Design the front and sides of a kiosk's hollow column, 722 mm high, which carries a push of 200 N acting 1480 mm above its foot. It closes round a foot flange 200.8 mm wide and a top flange 256.6 mm wide, both reaching from 45.4 in front of the column's axis to 55.4 behind it with front corners of R16.5, and it meets a 1.5 mm back sheet whose outer face is 57 behind the axis, with 12.2 mm notches on each side at 29, 361 and 693 up and a door opening 189 wide from 52 to 478 up. A lit sign, 55 wide with a round top, fills the front from the foot to 508 up; the column stands in a lobby in plain view, and 300 are needed a year.

Beside the door opening the back adds little, so this piece has to carry the bending almost alone. With 1.5 mm DC01 and the sign's slot taken out, front and sides have a section modulus of about 8,100 mm³. The moment there is 200 x 1.43 = 286 N m, which gives about 35 MPa.

One laser-cut blank with two bends makes front and sides, so no seam shows from the front. The bends are R18 outside and R16.5 inside, following the flanges with 0.1 mm to spare for welding. The taper, 204 to 260 wide, comes from the two flanges.

The sign's slot is 56 wide and ends 0.5 above the sign, a gap of 0.5 mm round it. It runs out through the foot, since the sign starts there. Three 12 mm tabs on each rear edge stand in the back's notches and hold both sheets in place for welding. Their tips are broken 0.3 to match the corner once the seam is ground.

The part in build123d (millimetres):

```python
"""Column shell. Front and sides in one blank, with the sign's slot.

Built as seen from behind: x to the right, y up from the foot, z from the column's axis toward the back.
"""

from math import atan2, degrees
from build123d import *

SHEET = 1.5  # thickness of the column's sheet
WELD_GAP = 0.1  # the shell ends this far below the top flange's upper face
INLAY_GAP = 0.5  # round an acrylic inlay
EDGE_BREAK = 0.3  # on the tabs' outer tips, ground when the seam is dressed
TAB_W = 12
COLUMN_H, COLUMN_R = 722, 18
COLUMN_FRONT, COLUMN_BACK = -47, 57
COLUMN_D = COLUMN_BACK - COLUMN_FRONT
COLUMN_FOOT_W, COLUMN_TOP_W = 204, 260
COLUMN_TAPER = (COLUMN_TOP_W - COLUMN_FOOT_W) / 2 / COLUMN_H
COLUMN_TABS = (0.04, 0.5, 0.96)  # along each of the back's seams
SIGN_W, SIGN_H = 55, 508


def contour(corners):
    """A face through corners (x, y, radius)."""
    with BuildSketch() as face:
        Polygon(*[corner[:2] for corner in corners], align=None)
        for x, y, radius in corners:
            if radius:
                fillet(face.vertices().sort_by_distance((x, y, 0))[0], radius)
    return face.sketch


def beside(before, at, after, by):
    """Where the corner lands when both its edges move to their left."""
    first, second = [(Vector(b[:2]) - Vector(a[:2])).normalized().rotate(Axis.Z, 90) for a, b in ((before, at), (at, after))]
    moved = Vector(at[:2]) + (first + second) * (by / (1 + first.dot(second)))
    return moved.X, moved.Y


def ring(half, inset=0):
    """All corners of a symmetric outline, given its right half from the bottom up."""
    whole = half + [(-x, y, r) for x, y, r in reversed(half)]
    return [(*beside(whole[k - 1], c, whole[(k + 1) % len(whole)], inset), max(c[2] - inset, 2) if c[2] and inset else c[2]) for k, c in enumerate(whole)]


def outline(half, inset=0):
    return contour(ring(half, inset))


def sides(corners, along=0.5):
    """A place on each side of an outline, with x along the side and y inward."""
    ends = [(Vector(a[:2]), Vector(b[:2])) for a, b in zip(corners, corners[1:] + corners[:1])]
    return [Pos(a + (b - a) * along) * Rot(0, 0, degrees(atan2((b - a).Y, (b - a).X))) for a, b in ends]


def tabs(places, t, play=0):
    """The sections of a wall's tabs or, with play, the notches for them."""
    with BuildSketch() as face:
        with Locations(*[place * Pos(0, t / 2) for place in places]):
            Rectangle(TAB_W + play, t + play)
    return face.sketch


def tab_tips(edges, places):
    """The outer edge at each tab's end, which is ground flush with the broken corner when the seam is dressed."""
    return edges.filter_by(lambda edge: any((Vector(edge.center().X, edge.center().Y) - place.position).length < 0.01 for place in places))


def break_edges(edges, size):
    """A size of 0 leaves the blank as the laser cuts it."""
    if size:
        chamfer(edges, size)


def column_corners(past=0):
    return [(COLUMN_FOOT_W / 2 - past * COLUMN_TAPER, -past, 0), (COLUMN_TOP_W / 2 + past * COLUMN_TAPER, COLUMN_H + past, 0)]


def column_tab_places():
    return [place for along in COLUMN_TABS for place in sides(ring(column_corners()), along)[::2]]


def column_tabs(play=0):
    return tabs(column_tab_places(), SHEET, play)


def arch(width, bottom, top):
    spring = top - width / 2
    with BuildSketch() as face:
        with Locations((0, (bottom + spring) / 2)):
            Rectangle(width, spring - bottom)
        with Locations((0, spring)):
            Circle(width / 2)
    return face.sketch


edge = EDGE_BREAK

with BuildPart() as outer:
    extrude(Plane.XY.offset(COLUMN_FRONT) * outline(column_corners(20)), COLUMN_D - SHEET)
    fillet(outer.edges().group_by(Axis.Z)[0].sort_by(SortBy.LENGTH)[-2:], COLUMN_R)
with BuildPart() as room:
    extrude(Plane.XY.offset(COLUMN_FRONT + SHEET) * outline(column_corners(20), SHEET), COLUMN_D)
    fillet(room.edges().group_by(Axis.Z)[0].sort_by(SortBy.LENGTH)[-2:], COLUMN_R - SHEET)
with BuildPart() as shell:
    add(outer.part)
    add(room.part, mode=Mode.SUBTRACT)
    Box(2 * COLUMN_TOP_W, COLUMN_H - WELD_GAP, 2 * COLUMN_D, align=(Align.CENTER, Align.MIN, Align.CENTER), mode=Mode.INTERSECT)
    extrude(arch(SIGN_W + 2 * INLAY_GAP, -1, SIGN_H + INLAY_GAP), -COLUMN_D, mode=Mode.SUBTRACT)
    extrude(Plane.XY.offset(COLUMN_BACK) * column_tabs(), -SHEET)
    break_edges(tab_tips(shell.edges().group_by(Axis.Z)[-1], column_tab_places()), edge)

result = shell.part
```
